Main half of a toy's gearbox, 100,000 a year, greased. Datum: the sit shaft's axis on the midplane; x left, y rearward, z up. The lid joins at x 7.5.

- Walk shaft: y −17.25. Both shafts turn in 7 mm journals; links slide at x −16. Clutch wheels, 18.2 mm across, lie on both at x 1.5 to 4.3; cranks sweep 11.6 mm across from x −15.6.
- Gears on 2 × 14 mm pins: y 34.5, 23, 11.5; undersides at x 7.6, 4.7, 1.8. Tooth forces reach 10 N.
- Motor: y 34.5, z −11; can 20.1 mm, 15.1 over flats, 25 long, front at x 7.5; rear boss 6.1, with a terminal 6.6 mm fore and aft of its middle.
- Sprung cams rest at x −12.5. Their two 0.7 mm ridges must drop in at 90° and 270° (walk), 30° and 210° (sit), from y toward z.
- Cam switches: two 2 mm holes, 6.5 apart, their middle 10.8 mm from each shaft at 186° (walk) or 126° (sit), then 1.5 mm square to that, anticlockwise; foot at x −13.3.
- Leg hubs, bored 4.7, need carrying during assembly: y −29 and 28.5, z −7, from x −21.1.
- Torso sockets, 3.15 mm, open at x −9.2: y −40, z −8.8; y 19, z 14.3.
- Torso screw boss, to be cleared: y −0.5, z 17.2; 6.5 mm across, 6.8 at x −16.
- Lid: two 3 mm pegs, in line with the torso sockets, reach 2.5 mm into this half; 2.3 × 8 mm tapping screws pass 1.6 mm tabs at y −34.8, z −13.8; y 9, z 13.6; y 48.8, z −11.

What matters here is that the centres stay true. This half holds every gear pin and one end of both shafts, and one mould core forms all those bores. ABS shrinks little and evenly, which suits a row of gears better than acetal would. The side walls are 1.4 mm, but 1.0 mm where one clears the torso's screw boss; the floor, on which the links slide, is 2 mm.

The gear pins stand 5 to 7 mm deep in bosses that end 0.2 mm under each gear; the lowest 2.9 mm of each hole, 1.97 mm across, grips them. The shafts' journals run in 7.15 mm bores. The motor is longer than the room, so its pocket passes through the floor; a 6.2 mm bore centres its rear boss.

Round each shaft a boss rises to the cam, with two pockets for its ridges. These park the shaft every half turn without a further piece. Each switch is pressed onto two pins.

Outside, 4.2 mm posts carry the leg hubs until the torso closes, and two 3 mm pegs seat the case in the torso. Three bosses take the lid's screws.

The part in FreeCAD (millimetres):

```python
"""Gearbox case. X points rearward, Y up and Z to the left; the sit shaft's axis lies at X 0, Y 73, and the midplane at Z 0."""

import math
import FreeCAD as App
import Part
from FreeCAD import Vector

DC_MOTOR_D = 20.1  # can diameter
DC_MOTOR_FLATS = 15.1  # thickness over the can's flats
DC_MOTOR_BODY = 25  # length of the can and its end cap
DC_MOTOR_BOSS = 6.1  # boss round the shaft, diameter
SUB_MICROSWITCH_L = 12.8  # case length
SUB_MICROSWITCH_T = 5.8  # case thickness
SUB_MICROSWITCH_PITCH = 6.5  # between the mounting holes
SUB_MICROSWITCH_HOLE = 2  # mounting hole
SUB_MICROSWITCH_PX = -1.5  # plunger from the middle, along x
SUB_MICROSWITCH_FREE = 5.9  # actuator's top at rest, above the holes
THIN_WALL = 1.4
BOSS_DRAFT = 0.6
CORNER, UPRIGHT_CORNER = 0.7, 1.2  # inside radii where thin walls meet; outside they are a wall more
PILOT_D = 1.84
BOSS_D = 4.6
WELL_BOSS_D = 7.1
WELL_FLOOR = 1.6
RIB, LEAD = 1.2, 0.4  # ribs, and the lead-in of pins and bores
TORSO_SCREWS = ((-0.5, 90.2), (32, 88.5), (-42.5, 71.5), (-41, 56.5), (33, 48.6))
SHOULDER, HIP = (-29, 66), (28.5, 66)
MODULE = 0.5
MOTOR_TEETH, PINION_TEETH, WHEEL_TEETH = 9, 11, 35
STAGE = MODULE * (PINION_TEETH + WHEEL_TEETH) / 2
SHAFT_Z = 73
SIT_AT, WALK_AT = (0, SHAFT_Z), (-MODULE * (WHEEL_TEETH - 0.5), SHAFT_Z)
GEARS_AT = tuple((SIT_AT[0] + k * STAGE, SHAFT_Z) for k in (3, 2, 1))  # from the motor on
MOTOR_AT = (GEARS_AT[0][0], SHAFT_Z - MODULE * (MOTOR_TEETH + WHEEL_TEETH) / 2)
GEAR_FOOT = 7.6
GEAR_STEP = 2.9
GEAR_PIN = 2
GEAR_PIN_SUNK = (7, 5, 5)
GEAR_SEATS = tuple(GEAR_FOOT - k * GEAR_STEP - 0.2 for k in range(3))
CASE_R, CASE_HALF, CASE_FACE, CASE_SPLIT, CASE_BOSS = 9.7, 14, 16, 7.5, 12.5  # the inner links slide on its faces
CASE_SCREWS, CASE_LUGS, LUG_PEG = ((-34.8, 59.2), (9, 86.6), (48.8, 62)), ((-40, 64.2), (19, 87.3)), 3
JOURNAL = 7
CLUTCH_WHEEL_Z = (1.5, 4.3)
CAM_R = 4.9
CAM_LOBE = 5.6
DETENT = (0.6, 0.7, 20)  # a ridge: crest, height, and the slope that it climbs when driven; its back is square
CAM_TURNS, SENSE_AHEAD, SENSE_PRESSED, SENSE_Z = {"walk": 180, "sit": 120}, 6, 0.7, -13.3  # each switch lies 6 degrees beyond its cam's turn
ECCENTRIC_THROW = 2
ECCENTRIC = 7.6
CRANK_Z = 15.6
RUN, PLAY = 0.2, 0.15  # of running fits, and of those in the legs' linkage
HUB_POST = (4.2, 25.5)


def heading(a, b):
    return math.degrees(math.atan2(b[1] - a[1], b[0] - a[0]))


def place(x, y, z=0, angle=0):
    """A place, turned about Z."""
    return App.Placement(Vector(x, y, z), App.Rotation(Vector(0, 0, 1), angle))


def post(at, d, z0, z1, draft=0.0):
    """A round boss or hole, d across at z0, that widens by the draft on its way to z1."""
    foot, way = Vector(at[0], at[1], z0), Vector(0, 0, math.copysign(1, z1 - z0))
    long = abs(z1 - z0)
    if not draft:
        return Part.makeCylinder(d / 2, long, foot, way)
    return Part.makeCone(d / 2, d / 2 + long * math.tan(math.radians(draft)), long, foot, way)


def block(xs, ys, z0, z1, draft=0.0):
    """A rib or slot over xs and ys at z0, that widens by the draft on its way to z1."""
    (x0, x1), (y0, y1), grow = sorted(xs), sorted(ys), abs(z1 - z0) * math.tan(math.radians(draft))
    if not draft:
        return Part.makeBox(x1 - x0, y1 - y0, abs(z1 - z0), Vector(x0, y0, min(z0, z1)))
    ends = []
    for g, z in ((0, z0), (grow, z1)):
        corners = [Vector(x0 - g, y0 - g, z), Vector(x1 + g, y0 - g, z), Vector(x1 + g, y1 + g, z), Vector(x0 - g, y1 + g, z)]
        ends.append(Part.makePolygon(corners + corners[:1]))
    return Part.makeLoft(ends, True, True)


def peg(at, d, z0, z1, draft=0.0, lead=LEAD):
    """A post with a chamfered tip at z1."""
    neck = z1 - math.copysign(lead, z1 - z0)
    return post(at, d, z0, neck, draft).fuse(post(at, d + 2 * abs(neck - z0) * math.tan(math.radians(draft)), neck, z1, -45))


def mouth(at, d, z, lead):
    """The chamfer of a hole that opens at z; lead points into the hole."""
    return post(at, d - 0.2, z + lead + math.copysign(0.1, lead), z - math.copysign(0.02, lead), 45)


def pilot(at, z0, z1):
    """The hole for a tapping screw that enters at z0."""
    return post(at, PILOT_D, z0, z1, -0.55)


def detent(z, play=0.0):
    """Two ridges that point down from z, and drop into the case every half turn. With play, their pockets.

    Driven, they climb a gentle slope (11 N mm, and under 25 if dry). Their square backs take the drag of the clutch while it slips."""
    crest, high, slope = DETENT
    back, ramp = -crest - play, high / math.tan(math.radians(slope))
    section = (back - 0.05, 0.2), (back, -high), (0, -high), (ramp, 0), (ramp, 0.2)
    points = [Vector(1, y, z + h) for y, h in section]
    ridge = Part.Face(Part.makePolygon(points + points[:1])).extrude(Vector(CAM_LOBE, 0, 0))
    ridge = ridge.common(post((0, 0), 2 * CAM_R - 0.1 + 30 * play, z - 1, z + 1)).cut(post((0, 0), JOURNAL + 0.5 - 30 * play, z - 1, z + 1))
    return [ridge.rotated(Vector(0, 0, 0), Vector(0, 0, 1), a) for a in (90, -90)]


SHAFTS = {"walk": WALK_AT, "sit": SIT_AT}
SENSE_TURNS = {shaft: CAM_TURNS[shaft] + SENSE_AHEAD + 90 for shaft in SHAFTS}
SWITCH_Y = SENSE_PRESSED - CAM_LOBE - SUB_MICROSWITCH_FREE  # from the shaft, in the switch's direction
SENSE_AT = {shaft: place(*at, SENSE_Z, SENSE_TURNS[shaft]) * place(-SUB_MICROSWITCH_PX, SWITCH_Y) for shaft, at in SHAFTS.items()}
LEAD_NOTCHES = [block((-1.5, 1.5), (-9, -5), CASE_SPLIT - 2.5, CASE_SPLIT + 1).transformed((place(0, 0, -SENSE_Z) * at).toMatrix()) for at in SENSE_AT.values()]  # the switches' leads leave here
SWITCH_BAY = SUB_MICROSWITCH_L + 0.8, 5.6  # its width, and its reach behind the switch's pins
MOTOR_PLAY = 0.32
HOLLOW_CORNER = UPRIGHT_CORNER + THIN_WALL  # where the room's outline turns inward


def motor_outline():
    """The motor's room as arcs (x, y, radius), anticlockwise, with straight lines between them."""
    x, y = MOTOR_AT
    r = DC_MOTOR_D / 2 + MOTOR_PLAY
    dy = DC_MOTOR_FLATS / 2 + MOTOR_PLAY - UPRIGHT_CORNER
    dx = math.sqrt((r - UPRIGHT_CORNER) ** 2 - dy ** 2)
    can = (x, y, r)
    return [can, (x + dx, y + dy, UPRIGHT_CORNER), (x - dx, y + dy, UPRIGHT_CORNER),
            can, (x - dx, y - dy, UPRIGHT_CORNER), (x + dx, y - dy, UPRIGHT_CORNER)]


def case_outline():
    """The gearbox's room: the row of gears, a bay for each switch, and the motor. Arcs of inward corners have a radius below 0."""
    inner, outer = UPRIGHT_CORNER, HOLLOW_CORNER
    reach = CASE_R + outer
    x0, x1 = (-SUB_MICROSWITCH_PX + side * SWITCH_BAY[0] / 2 for side in (-1, 1))
    foot = SWITCH_Y - SWITCH_BAY[1]

    def bay(shaft, x, y, r):
        p = place(*SHAFTS[shaft], 0, SENSE_TURNS[shaft]).multVec(Vector(x, y, 0))
        return p.x, p.y, r

    # the sit switch's bay rises from the straight top of the row
    turn = math.radians(SENSE_TURNS["sit"])
    sit = [bay("sit", x0 - outer, (reach - (x0 - outer) * math.sin(turn)) / math.cos(turn), -outer),
           bay("sit", x0 + inner, foot + inner, inner),
           bay("sit", (reach - (foot - outer) * math.cos(turn)) / math.sin(turn), foot - outer, -outer)]
    # the walk switch's bay leaves the row's round end
    walk = [bay("walk", x0 - outer, -math.sqrt(reach ** 2 - (x0 - outer) ** 2), -outer),
            bay("walk", x0 + inner, foot + inner, inner),
            bay("walk", x1 - inner, foot + inner, inner),
            bay("walk", x1 + outer, -math.sqrt(reach ** 2 - (x1 + outer) ** 2), -outer)]
    # the motor hangs below the row's other end
    can, low_left, low_right = motor_outline()[3:]
    x, y, r = can
    drop = SHAFT_Z - reach - y
    left = (x - math.sqrt((r + outer) ** 2 - drop ** 2), y + drop, -outer)
    apart = SHAFT_Z - y
    up = (apart ** 2 + (r + outer) ** 2 - reach ** 2) / (2 * apart)
    right = (x + math.sqrt((r + outer) ** 2 - up ** 2), y + up, -outer)
    end = (*WALK_AT, CASE_R)
    return [(*GEARS_AT[0], CASE_R), *sit, end, *walk, end, left, can, low_left, low_right, can, right]


def outline_wire(arcs, grow, z):
    """An outline at z, moved outward by grow."""
    following = arcs[1:] + arcs[:1]
    normals = []  # where each arc ends
    for (x0, y0, r0), (x1, y1, r1) in zip(arcs, following):
        across = r0 - r1
        along = math.sqrt(max(math.dist((x0, y0), (x1, y1)) ** 2 - across ** 2, 0))
        if along < 1e-4:  # the arcs touch
            along = 0
        a = math.atan2(y1 - y0, x1 - x0) + math.atan2(across, along) - math.pi / 2
        normals.append(Vector(math.cos(a), math.sin(a), 0))
    edges = []
    for i, (x, y, r) in enumerate(arcs):
        before, after = normals[i - 1], normals[i]
        start, middle, end = [Vector(x, y, z) + n * (r + grow) for n in (before, (before + after).normalize(), after)]
        edges.append(Part.Arc(start, middle, end).toShape())
        x, y, r = following[i]
        start = Vector(x, y, z) + after * (r + grow)
        if end.distanceToPoint(start) > 1e-4:
            edges.append(Part.LineSegment(end, start).toShape())
    return Part.Wire(edges)


def tub(arcs, grow, z0, z1):
    """An outline that lies so far outside the gearbox's room, drawn with draft from z0 to z1. Its corners and its floor's edge are rounded."""
    shrink = abs(z1 - z0) * math.tan(math.radians(BOSS_DRAFT))
    body = Part.makeLoft([outline_wire(arcs, grow, z0), outline_wire(arcs, grow - shrink, z1)], True, True)
    return body.makeFillet(CORNER + grow, [e for e in body.Edges if all(abs(v.Z - z1) < 1e-4 for v in e.Vertexes)])


def motor_room(grow, z0, z1):
    return tub(motor_outline(), grow, z0, z1)


def case_body(grow, z):
    """The gearbox's outline (its room, if grow is 0), from the split to z: the row of gears, a bay for each switch, and the motor."""
    return tub(case_outline(), grow, CASE_SPLIT, z)


def case_tabs(d, places, z0, z1):
    """Bosses outside the wall, each tied to it by a web."""
    out = []
    for p in places:
        wall = (min(max(p[0], WALK_AT[0]), GEARS_AT[0][0]), SHAFT_Z)
        web = block((0, math.dist(p, wall) - CASE_R - 0.3), (-1, 1), z0, z1, -BOSS_DRAFT)
        out += [post(p, d, z0, z1, -BOSS_DRAFT), web.transformed(place(*p, 0, heading(p, wall)).toMatrix())]
    return out


def hub_posts(s):
    return [peg(p, HUB_POST[0], s * (CASE_HALF + 0.2), s * HUB_POST[1], -BOSS_DRAFT, 0.8) for p in (SHOULDER, HIP)]


def crank_seats(s):
    """Each crank lies in a shallow dish, below the face on which the links slide."""
    floor = s * (CRANK_Z - RUN)
    return [cut for p in SHAFTS.values() for cut in (post(p, ECCENTRIC + 2 * ECCENTRIC_THROW + 0.6, floor, s * (CASE_FACE + 0.1), 45), mouth(p, JOURNAL + PLAY, floor, -s * 0.3))]


floor, motor_end, lug = -CASE_HALF, CASE_SPLIT - DC_MOTOR_BODY, -CASE_SPLIT - WELL_FLOOR
case = case_body(THIN_WALL, -CASE_FACE)
case = case.multiFuse(case_tabs(BOSS_D + 0.2, CASE_SCREWS, CASE_SPLIT, -1.5) + case_tabs(LUG_PEG + 2.2, CASE_LUGS, CASE_SPLIT, lug) + [peg(p, LUG_PEG, lug, lug - 3, -BOSS_DRAFT) for p in CASE_LUGS]).removeSplitter()
case = case.cut([case_body(0, floor), post(TORSO_SCREWS[0], WELL_BOSS_D - 0.3, CASE_SPLIT, -CASE_FACE, BOSS_DRAFT)])
case = case.multiFuse([motor_room(RIB - 0.2, floor - 0.5, motor_end - THIN_WALL), *hub_posts(-1)]).removeSplitter()
case = case.fuse(block((MOTOR_AT[0] - 7, MOTOR_AT[0] + 7), (MOTOR_AT[1] + DC_MOTOR_FLATS / 2 + 0.05, MOTOR_AT[1] + DC_MOTOR_FLATS / 2 + 0.2 + RIB), floor, CASE_SPLIT - 5, -BOSS_DRAFT)).removeSplitter()  # lies on the motor's upper flat
case = case.multiFuse([post(p, GEAR_PIN + 3.2, z, floor, BOSS_DRAFT) for p, z in zip(GEARS_AT, GEAR_SEATS)] + [post(p, 2 * CAM_R + 1.2, -CASE_BOSS, floor) for p in SHAFTS.values()]).removeSplitter()
case = case.cut(post(SIT_AT, 2 * CASE_R - 0.4, CLUTCH_WHEEL_Z[0] - 0.6, GEAR_SEATS[2]).common(post(GEARS_AT[2], GEAR_PIN + 4, 0, CASE_SPLIT)))  # the last seat clears the clutch wheel
case = case.cut(motor_room(-0.03, CASE_SPLIT, motor_end))

# a bore that centres the motor's rear bearing, and a slot for its terminals
slot_l, slot_w = 16.5, 3
slot_x = (slot_l - slot_w) / 2
slot = block((MOTOR_AT[0] - slot_x, MOTOR_AT[0] + slot_x), (MOTOR_AT[1] - slot_w / 2, MOTOR_AT[1] + slot_w / 2), motor_end, motor_end - 2)
slot = slot.multiFuse([post((MOTOR_AT[0] + x, MOTOR_AT[1]), slot_w, motor_end, motor_end - 2) for x in (-slot_x, slot_x)] + [post(MOTOR_AT, DC_MOTOR_BOSS + 0.1, motor_end, motor_end - 2)]).removeSplitter()
case = case.cut(slot)
case = case.cut(mouth(MOTOR_AT, DC_MOTOR_BOSS + 0.1, motor_end, -0.3))

for p, z, sunk in zip(GEARS_AT, GEAR_SEATS, GEAR_PIN_SUNK):
    case = case.cut([post(p, GEAR_PIN - 0.03, z, z - sunk), post(p, GEAR_PIN - 0.03, z - sunk + 2.9, z, 1), post(p, GEAR_PIN + 0.8, z - sunk - RIB, -CASE_FACE - 0.1, BOSS_DRAFT)])
case = case.cut([post(p, JOURNAL + PLAY, 0, -CASE_FACE) for p in SHAFTS.values()] + crank_seats(-1))
for shaft, at in SENSE_AT.items():
    case = case.cut([pocket.transformed(place(*SHAFTS[shaft], 0, CAM_TURNS[shaft]).toMatrix()) for pocket in detent(-CASE_BOSS, 0.05)])
    pins = []
    for x in (-SUB_MICROSWITCH_PITCH / 2, SUB_MICROSWITCH_PITCH / 2):  # each switch sits on two pins
        pins += [post((x, 0), 3, 0, floor - SENSE_Z), peg((x, 0), SUB_MICROSWITCH_HOLE + 0.07, 0, SUB_MICROSWITCH_T / 2, lead=0.3)]
    case = case.multiFuse([pin.transformed(at.toMatrix()) for pin in pins]).removeSplitter()
case = case.cut(LEAD_NOTCHES)
case = case.cut([pilot(p, CASE_SPLIT, -0.2) for p in CASE_SCREWS] + [post(p, LUG_PEG + play, CASE_SPLIT, lug + 2, -BOSS_DRAFT) for p, play in zip(CASE_LUGS, (0.45, 0.18))])

result = case.removeSplitter()
Part.show(result)
```
